This cover closes a mini servo's gear train and mounts it. Datum: base's middle, x along, z up. Rim 20.19 × 8.6 mm at z 12.7, level with the panel's face; panel screws need 1.5 holes, 25 apart. A horn sweeps above z 21.4. On the centre line:

- x −5.4: output journal 4.17, z 18.95 to 20.35; wheel 6.70 across below it. Up to 107 N.
- x −1.2: 1 mm pin to z 19.8, in a pressed bush 2.5 × 0.8 starting at z 19.1, 44 N; wheels 6.65 across to z 16.05, pinion 2.88 to z 18.95.
- x 2.775: 0.6 pin to z 17.05; gear 4.85 across, top z 14.9, may lift 0.15.
- x 5.85: case's boss 5.6 across to z 13.65, motor pinion 1.9 to z 15.15.

The case's deck follows your cavity to z 13.2. Screws, 1 mm, rise to z 15.7 at (2.6, −3.4), (9.05, 2.7), (−8.5, 3.25). Greased; −10 to 50 °C; 50,000 a year.

The wheels nearly fill the width. With room for the 6.70 mm wheel, 0.13 mm all round at the rim and narrowed by the draft to 0.075 mm at the wheel's top, the side walls come to 0.8 mm, so the cavity is hollowed as circles round the gears and stays thicker elsewhere. One ABS moulding makes cavity, bearing seats and ears together.

The output runs in a bush in a turret that ends at z 20.4, clear of the horn. In a bare 4.2 mm bore, at 107 N over about 4.2 × 1.05 mm, the plastic would see 24 MPa, more than twice the 10 MPa or so that even acetal is allowed under a turning shaft, and ABS wears faster: the bore would wear oval. So the turret is bored 4.98 mm for a pressed bush of hardened steel, 5 mm outside, 1.3 mm long and 4.2 mm in the bore once pressed, which goes in from below until it is flush. Bronze won't do, as the output's journal is brass and the two would gall. The ABS carries about 18 MPa, over the 5 × 1.2 mm past the lead-in, with nothing rubbing on it, and 0.47 mm of wall is left beside the long pin's pocket. The long pin's bush presses into a pocket 0.02 mm under its size.

The cover goes on blind over both pins. A funnel leads the thin one into a round seat, and the half collar round the funnel ends at z 15.05, which holds its gear down.

Pilot holes of 0.8 mm give the screws 3 mm of thread. The ears are 1 mm thick so that they fill, and reach 28 mm overall.

The model, in CadQuery:

```python
"""Gear cover."""

import math

import cadquery as cq

CASE_L = 20.19
CASE_W = 8.5
CASE_H = 17.4
RIM_W = CASE_W + 0.1  # at the wide end of each shell; the width holds halfway up the draft
CORNER_R = 0.8
EDGE_R = 0.2
DRAFT = 0.5
SLOPE = math.tan(math.radians(DRAFT))
WALL = 1.15  # thick enough to fill in ABS
FLOOR = 1
UPPER_SEAM = 12.7  # at the underside of the ears
DECK_TOP = 13.2
ROOF_UNDER = 16
WHEEL_ROOF_UNDER = 16.5  # over gear 4
TURRET_UNDER = 19.1
LEAD_IN = 0.15  # mouths of bores and pockets, a side and twice as deep
EAR_T = 1  # thick enough to fill in ABS
EAR_SPAN = 28
EAR_W = 8.2
EAR_R = 3.3
EAR_HOLE_D = 1.5
EAR_PITCH = 25
TURRET_D = 8.9
TURRET_TOP = 20.4
LOBE_X, LOBE_D = -0.9, 4.3
LOBE_BLEND = 1.2
FOOT_BLEND = 0.15  # where turret and ears meet the case
DIMPLE_D = 2.5
DIMPLE_DEPTH = 0.1
PIP_D = 1.5
PIN_BOSS_X, PIN_BOSS_D = 3.3, 2.1
PIN_BOSS_TOP = 19.1
RECESS_X = (3.3, 8.3)
RECESS_W = 7.3
RECESS_DEPTH = 0.15
END_CHAMFER = (1.1, 0.9)  # along, down
GEAR_ROOM, FIRST_WHEEL_ROOM = 0.13, 0.1  # round the tips of the teeth, before the draft narrows it
SCREW_L = 15
SCREW_SEAT = 0.7
SCREW_PILOT_D = 0.8
SCREW_TIP_ROOM = 0.5
SCREW_BOSS_D = 3.2
FRONT_SCREW = (2.6, -3.4)
CORNER_SCREW = (9.05, 2.7)  # a little way off the corner, so that the corner fills
REAR_SCREW = (-8.5, 3.25)
SCREWS = [FRONT_SCREW, CORNER_SCREW, REAR_SCREW]


class Gear:
    def __init__(self, module, teeth, shift, addendum):
        self.module = module
        self.teeth = teeth
        self.shift = shift
        self.addendum = addendum


MAIN_CENTRES = 4.2  # of the last three stages
PRESSURE_ANGLE = 20
ALPHA = math.radians(PRESSURE_ANGLE)


def involute(angle):
    return math.tan(angle) - angle


def wheel_for(pinion, teeth, centres):
    """The wheel whose profile shift makes it mesh with the pinion at these centres."""
    half_sum = (pinion.teeth + teeth) / 2
    working = math.acos(pinion.module * half_sum * math.cos(ALPHA) / centres)
    shifts = half_sum * (involute(working) - involute(ALPHA)) / math.tan(ALPHA)
    return Gear(pinion.module, teeth, round(shifts - pinion.shift, 2), 1)


def tip_d(gear):
    return gear.module * (gear.teeth + 2 * (gear.shift + gear.addendum))


FINE_PINION = Gear(0.15, 10, 0.35, 1)  # brass, on the motor and in gear 1
FOURTH_PINION = Gear(0.3, 7, 0.4, 0.9)
FIRST_WHEEL = Gear(FINE_PINION.module, 31, -FINE_PINION.shift, 1)
SECOND_WHEEL = Gear(FINE_PINION.module, 43, -FINE_PINION.shift, 1)
OUTPUT_WHEEL = wheel_for(FOURTH_PINION, 20, MAIN_CENTRES)  # shifted outward, as brass needs the thick root
WHEEL_ROOM_R = tip_d(OUTPUT_WHEEL) / 2 + GEAR_ROOM
MOTOR_CENTRES, SECOND_CENTRES = (wheel.module * (FINE_PINION.teeth + wheel.teeth) / 2 for wheel in (FIRST_WHEEL, SECOND_WHEEL))
OUTPUT_X = -5.4
LONG_PIN_X = OUTPUT_X + MAIN_CENTRES
SHORT_PIN_X = LONG_PIN_X + SECOND_CENTRES
MOTOR_X = SHORT_PIN_X + MOTOR_CENTRES
SHORT_PIN_D, SHORT_PIN_L, SHORT_PIN_Z = 0.6, 4.5, 12.55
BUSH_PRESS = 0.02
PIN_SLIP = 0.01  # in the upper seats
SEAT_PLAY = 0.1  # over the end of the short pin
PIN_PAD_H = 0.15
PIN_BUSH_D, PIN_BUSH_L = 2.5, 0.8  # spreads the load of the last mesh in the cover
COLLAR_L, COLLAR_FUNNEL = 1.3, 0.4  # over gear 1
END_PLAY = 0.15
WHEEL_GAP = 2 * END_PLAY  # between wheels that overlap
FIRST_WHEEL_B = 0.8
SECOND_WHEEL_B = 0.5
THIRD_WHEEL_B = 0.7
FIRST_Z = SECOND_Z = DECK_TOP + PIN_PAD_H
THIRD_Z = SECOND_Z + SECOND_WHEEL_B + WHEEL_GAP
FIRST_WHEEL_Z = THIRD_Z + (THIRD_WHEEL_B - FIRST_WHEEL_B) / 2
FIRST_L = FIRST_WHEEL_Z + FIRST_WHEEL_B - FIRST_Z
OUTPUT_BUSH_D = 5  # hardened steel, 1.3 long, 4.2 in the bore once pressed; bronze would gall with the brass journal
MOTOR_D = 6
ON_FLOOR = (True, True, False)


def level(z, x=0):
    return cq.Workplane("XY", origin=(x, 0, z))


def lies_at(z):
    """A filter for the edges that lie flat at this height."""

    def test(edge):
        box = edge.BoundingBox()
        return abs(box.zmin - z) < 1e-3 and abs(box.zmax - z) < 1e-3

    return test


def turned(profile):
    """A solid of revolution about z, from its (radius, z) corners."""
    return cq.Workplane("XZ").polyline(profile).close().revolve(360, (0, 0, 0), (0, 1, 0))


def seat(diameter, mouth, end, lead_in):
    """A bore about z with a lead-in, from the height of its mouth to that of its end."""
    r, throat = diameter / 2, mouth + 2 * lead_in
    return turned([(0, mouth), (r + lead_in, mouth), (r, throat), (r, end), (0, end)])


def rounded(length, width, radius):
    return cq.Sketch().rect(length, width).vertices().fillet(radius)


def drafted_case(top, inset=0.0):
    """The case's outline, leaning in by the draft from the seam up to this height."""
    outline = rounded(CASE_L - 2 * inset, RIM_W - 2 * inset, max(CORNER_R - inset, 0.3))
    return level(UPPER_SEAM).placeSketch(outline).extrude(top - UPPER_SEAM, taper=DRAFT)


def drafted_round(x, y, radius, wide, narrow, lean=-SLOPE):
    height = narrow - wide
    return cq.Workplane(obj=cq.Solid.makeCone(radius, radius + lean * height, height, cq.Vector(x, y, wide)))


def turret_outline(z, inset=0.0):
    """Turret and lobe, with the hollows between them blended."""
    turret_r, lobe_r = TURRET_D / 2, LOBE_D / 2
    to_turret, to_lobe = turret_r + LOBE_BLEND, lobe_r + LOBE_BLEND
    apart = LOBE_X - OUTPUT_X
    blend_x = OUTPUT_X + (apart**2 + to_turret**2 - to_lobe**2) / (2 * apart)
    blend_y = math.sqrt(to_turret**2 - (blend_x - OUTPUT_X) ** 2)
    turret_part = (turret_r - inset) / to_turret
    lobe_part = (lobe_r - inset) / to_lobe
    turret_x, turret_y = OUTPUT_X + (blend_x - OUTPUT_X) * turret_part, blend_y * turret_part
    lobe_x, lobe_y = LOBE_X + (blend_x - LOBE_X) * lobe_part, blend_y * lobe_part
    return (
        level(z)
        .moveTo(turret_x, turret_y)
        .threePointArc((OUTPUT_X - turret_r + inset, 0), (turret_x, -turret_y))
        .tangentArcPoint((lobe_x, -lobe_y), relative=False)
        .tangentArcPoint((lobe_x, lobe_y), relative=False)
        .tangentArcPoint((turret_x, turret_y), relative=False)
        .close()
        .val()
    )


# turret
turret_wires = [turret_outline(UPPER_SEAM), turret_outline(TURRET_TOP, (TURRET_TOP - UPPER_SEAM) * SLOPE)]
turret = cq.Workplane(obj=cq.Solid.makeLoft(turret_wires, True))
turret = turret.edges().filter(lies_at(TURRET_TOP)).fillet(EDGE_R)
# its foot blends into the flat top, and the case's sides run on up it as flats
foot = (
    turret.union(level(CASE_H - FLOOR).box(2 * CASE_L, CASE_L, FLOOR, centered=ON_FLOOR))
    .edges()
    .filter(lies_at(CASE_H))
    .filter(lambda e: e.geomType() != "LINE")
    .fillet(FOOT_BLEND)
    .intersect(drafted_case(TURRET_TOP, EDGE_R))
    .cut(level(0, PIN_BOSS_X).box(CASE_L, CASE_L, TURRET_TOP, centered=(False, True, False)))
)
turret = turret.union(foot).intersect(drafted_case(TURRET_TOP))

# case
along, down = END_CHAMFER
end_cut = (
    cq.Workplane("XZ")
    .polyline([(CASE_L / 2 - along, CASE_H), (CASE_L / 2, CASE_H - down), (CASE_L / 2, CASE_H)])
    .close()
    .extrude(CASE_W, both=True)
)
cover = (
    drafted_case(CASE_H)
    .cut(end_cut)
    .edges()
    .filter(lambda e: e.BoundingBox().zmin > CASE_H - down)
    .fillet(EDGE_R)
    .union(turret)
)
recess = (
    level(CASE_H, sum(RECESS_X) / 2)
    .placeSketch(rounded(RECESS_X[1] - RECESS_X[0], RECESS_W, 3 * EDGE_R))
    .extrude(-RECESS_DEPTH)
)
cover = cover.cut(recess).edges().filter(lies_at(CASE_H - RECESS_DEPTH)).fillet(EDGE_R / 2)
pin_boss = level(CASE_H - RECESS_DEPTH, PIN_BOSS_X).circle(PIN_BOSS_D / 2).extrude(PIN_BOSS_TOP - CASE_H + RECESS_DEPTH)
cover = cover.union(pin_boss).edges().filter(lies_at(PIN_BOSS_TOP)).fillet(EDGE_R / 2)
# dimple on the lobe, with a low pip in it
dimple = turned(
    [
        (0, -DIMPLE_DEPTH / 3),
        (PIP_D / 2 - DIMPLE_DEPTH, -DIMPLE_DEPTH / 3),
        (PIP_D / 2, -DIMPLE_DEPTH),
        (DIMPLE_D / 2 - DIMPLE_DEPTH, -DIMPLE_DEPTH),
        (DIMPLE_D / 2, 0),
        (0, 0),
    ]
)
cover = cover.cut(dimple.translate((LOBE_X, 0, TURRET_TOP)))
ears = (
    level(UPPER_SEAM)
    .placeSketch(rounded(EAR_SPAN, EAR_W, EAR_R))
    .extrude(EAR_T)
    .faces(">Z")
    .edges()
    .fillet(EDGE_R / 2)
)
cover = (
    cover.union(ears)
    .edges()
    .filter(lies_at(UPPER_SEAM + EAR_T))
    .filter(lambda e: CASE_L / 2 - EDGE_R / 2 < abs(e.positionAt(0.5).x) < CASE_L / 2)
    .fillet(FOOT_BLEND)
)

# rooms of the gears
gear_room = drafted_case(ROOF_UNDER, WALL)
for x, y in SCREWS:
    gear_room = gear_room.cut(drafted_round(x, y, SCREW_BOSS_D / 2, UPPER_SEAM, ROOF_UNDER, SLOPE))
for x, radius in (
    (OUTPUT_X, WHEEL_ROOM_R),
    (LONG_PIN_X, WHEEL_ROOM_R),
    (SHORT_PIN_X, tip_d(FIRST_WHEEL) / 2 + FIRST_WHEEL_ROOM),
    (MOTOR_X, MOTOR_D / 2),
):
    gear_room = gear_room.union(drafted_round(x, 0, radius, UPPER_SEAM, ROOF_UNDER))
cover = cover.cut(gear_room)
wheel_room = WHEEL_ROOM_R - (ROOF_UNDER - UPPER_SEAM) * SLOPE
roof_room = (
    level(ROOF_UNDER, LONG_PIN_X)
    .circle(wheel_room)
    .extrude(WHEEL_ROOF_UNDER - ROOF_UNDER)
    .union(
        level(ROOF_UNDER, LONG_PIN_X).box(
            SHORT_PIN_X - LONG_PIN_X, PIN_BOSS_D, WHEEL_ROOF_UNDER - ROOF_UNDER, centered=(False, True, False)
        )
    )
)
cover = cover.cut(roof_room)
turret_room = drafted_round(OUTPUT_X, 0, wheel_room, ROOF_UNDER, TURRET_UNDER).union(
    drafted_round(LONG_PIN_X, 0, tip_d(FOURTH_PINION) / 2 + GEAR_ROOM, ROOF_UNDER, TURRET_UNDER)
)
cover = cover.cut(turret_room)

# half collar that keeps gear 1 down; its funnel leads the short pin to a round seat in the roof
collar_under = FIRST_Z + FIRST_L + END_PLAY
cover = cover.union(
    level(collar_under, SHORT_PIN_X).box(COLLAR_L, PIN_BOSS_D, ROOF_UNDER - collar_under, centered=(False, True, False))
)
pin_seat = seat(SHORT_PIN_D + PIN_SLIP, collar_under, SHORT_PIN_Z + SHORT_PIN_L + SEAT_PLAY, COLLAR_FUNNEL)
cover = cover.cut(pin_seat.translate((SHORT_PIN_X, 0, 0)))
mouth_r = SHORT_PIN_D / 2 + LEAD_IN
half_mouth = turned([(0, 0), (mouth_r, 0), (0, mouth_r)]).cut(
    cq.Workplane("XY").box(3 * mouth_r, 3 * mouth_r, 3 * mouth_r, centered=(False, True, True))
)
cover = cover.cut(half_mouth.translate((SHORT_PIN_X, 0, WHEEL_ROOF_UNDER)))

# bore for the output's bush
bush_bore = seat(OUTPUT_BUSH_D - BUSH_PRESS, TURRET_UNDER, TURRET_TOP, LEAD_IN / 3)
cover = cover.cut(bush_bore.translate((OUTPUT_X, 0, 0)))
# pocket for the long pin's bush
bush_pocket = seat(PIN_BUSH_D - BUSH_PRESS, TURRET_UNDER, TURRET_UNDER + PIN_BUSH_L, LEAD_IN / 3)
cover = cover.cut(bush_pocket.translate((LONG_PIN_X, 0, 0)))
# pilot holes of the screws
cover = cover.cut(
    level(UPPER_SEAM)
    .pushPoints(SCREWS)
    .circle(SCREW_PILOT_D / 2)
    .extrude(SCREW_SEAT + SCREW_L + SCREW_TIP_ROOM - UPPER_SEAM)
)
cover = cover.cut(
    level(UPPER_SEAM).pushPoints([(-EAR_PITCH / 2, 0), (EAR_PITCH / 2, 0)]).circle(EAR_HOLE_D / 2).extrude(EAR_T)
)

result = cover
```
